Two of these hang the tool pole's socket from the lift. Take the lower arm's end pin as datum, x forward, z up.

The pin is 20 mm and turns in flanged bushes of 23 mm outside diameter, one in each plate. The arm's eyes are 106 mm apart. The socket is a 76.2 mm square tube, centred at z = −171, from x = −124 to 106, with an M16 cross bolt at x = 61. The top link's 20 mm pin holds the saddle upright at (−180, 90). Mowers have to follow the ground, so for them the pin must instead be free to move 28 mm, straight up and down near x = −182, below its normal place.

Worst load: 250 kg of tools, 549 mm behind the datum. The top link then pulls with 7.4 kN, and the end pin carries 6.1 kN. Expect mud and knocks. 80 a year.

The plates lie flat against the socket, so their spacing is set by its 76.2 mm. Between there and the arm's eyes are 14.9 mm a side. A 12.7 mm plate and a 1.5 mm bush flange fit with 0.7 mm to spare. S235 is enough, laser-cut.

That thickness gives the bush 10 mm of bearing length. Half of 6.1 kN on 20 × 10 mm is 15 MPa.

The foot is welded along 218 mm of the socket. Above it the plate narrows to a neck about 125 mm wide, where the tools' weight bends the pair with some 1,300 N m: 20 MPa.

An ear reaches back to the top link. It has a 20 mm hole for fixed tools, and under it a slot, 20.4 mm wide with 28 mm of travel, for mowers. Changing over means moving one pin.

Bush seat and pin hole are reamed in line after welding; the M16 hole is 17.5 mm.

CAD program (CadQuery, mm):

```python
"""Saddle plate, drawn in its place on the robot with the lift raised: x forward, z up, and the datum, the lower arm's end pin, at ARM_END (x = -851, z = 986)."""

import math
import cadquery as cq

PLATE_13 = 12.7
CLEAR = {3: 3.4, 4: 4.5, 5: 5.5, 6: 6.6, 8: 9, 10: 11, 12: 13.5, 16: 17.5}
PIN_BORE = 20
BUSH_OD = 23
FLOAT_SLOT = 20.4
LINK_L, LIFT_ANGLE = 760, 39.5
ARM_PIVOT = (-265, 503)
LINK_RUN = (-LINK_L * math.cos(math.radians(LIFT_ANGLE)), LINK_L * math.sin(math.radians(LIFT_ANGLE)))
ARM_END = (ARM_PIVOT[0] + LINK_RUN[0], ARM_PIVOT[1] + LINK_RUN[1])
EAR = (-1031, 1076)
EAR_SLOT = ((-1033, 1040), (-1033, 1012))  # takes the top link in place of the hole above it, for a mower that has to follow the ground
SOCKET_REAR = -975
SOCKET_FRONT = -745
SOCKET_ROD_X = -790
POLE_Z = 815

(bx, bz), low, high = ARM_END, POLE_Z - 30, POLE_Z + 30

# corners (x, z, radius)
outline = [
    (SOCKET_REAR + 6, low, 5),
    (SOCKET_FRONT - 6, low, 5),
    (SOCKET_FRONT - 6, high, 20),
    (bx + 45, bz - 80, 80),
    (bx + 42, bz + 42, 40),
    (bx - 85, bz + 42, 70),
    (EAR[0] + 10, EAR[1] + 42, 30),
    (EAR[0] - 38, EAR[1] + 12, 30),
    (EAR_SLOT[1][0] - 36, EAR_SLOT[1][1] - 12, 30),
    (-928, 915, 40),
    (-928, high, 12),
    (SOCKET_REAR + 6, high, 5),
]
slot_run = EAR_SLOT[0][1] - EAR_SLOT[1][1]

plate = (
    cq.Workplane("XZ")
    .polyline([(x, z) for x, z, _ in outline])
    .close()
    .moveTo(*ARM_END)
    .circle(BUSH_OD / 2)
    .moveTo(*EAR)
    .circle(PIN_BORE / 2)
    .moveTo(EAR_SLOT[0][0], EAR_SLOT[1][1] + slot_run / 2)
    .slot2D(slot_run + FLOAT_SLOT, FLOAT_SLOT, 90)
    .moveTo(SOCKET_ROD_X, POLE_Z)
    .circle(CLEAR[16] / 2)
    .extrude(PLATE_13 / 2, both=True)
)
for x, z, radius in outline:
    plate = plate.edges(cq.selectors.NearestToPointSelector((x, 0, z))).fillet(radius)

result = plate
```
